- One sits on each end of a magnet rotor. It takes the putty that balances the rotor, which turns at up to 5,000 rpm.
- Datum: the end face of the rotor's steel core, on the axis.
- Core: 18.5 mm across. Eight magnets of alternating polarity surround it, out to 22.5 mm, and end flush with it.
- Shaft through the middle: 9.015 mm. At one end its collar, 11 mm across, stands 2 mm from the core and must meet the plate.
- Around it: a fixed bore of 23.4 mm.
- The rotor is balanced on an arbor, before the shaft goes in; putty is pressed in from the end.
- 40,000 a year.

The plate lies across the ends of magnets of opposite polarity, where steel would short their field. Brass does not, and a flat ring with holes is quick to pierce and blank from strip.

It is 2 mm thick, which fills the space between core and collar. At 21.6 mm across it covers most of the magnets' ends and keeps 0.9 mm from the fixed bore. The middle hole is 9.1 mm, so the plate clears the shaft and leaves the press fit to the core.

Eight holes of 2 mm for the putty stand at a radius of 7.6 mm. They lie outside the collar, which so meets plain brass, and wholly over the core, which closes their floor. A hole as wide as the strip is thick is still easy to pierce.

CAD program (build123d, mm):

```python
"""Balance plate. It is bonded to the end of the core, and clears the shaft. The holes take balancing putty."""

from build123d import *

POLES = 8
CORE_BORE = 9
PLATE_D, PLATE_BORE, PLATE_T, PLATE_HOLE_D, PLATE_HOLE_R = 21.6, CORE_BORE + 0.1, 2, 2, 7.6
LOW = (Align.CENTER, Align.CENTER, Align.MIN)

with BuildPart() as plate:
    Cylinder(PLATE_D / 2, PLATE_T, align=LOW)
    Hole(PLATE_BORE / 2)
    with PolarLocations(PLATE_HOLE_R, POLES):
        Hole(PLATE_HOLE_D / 2)

result = plate.part
```
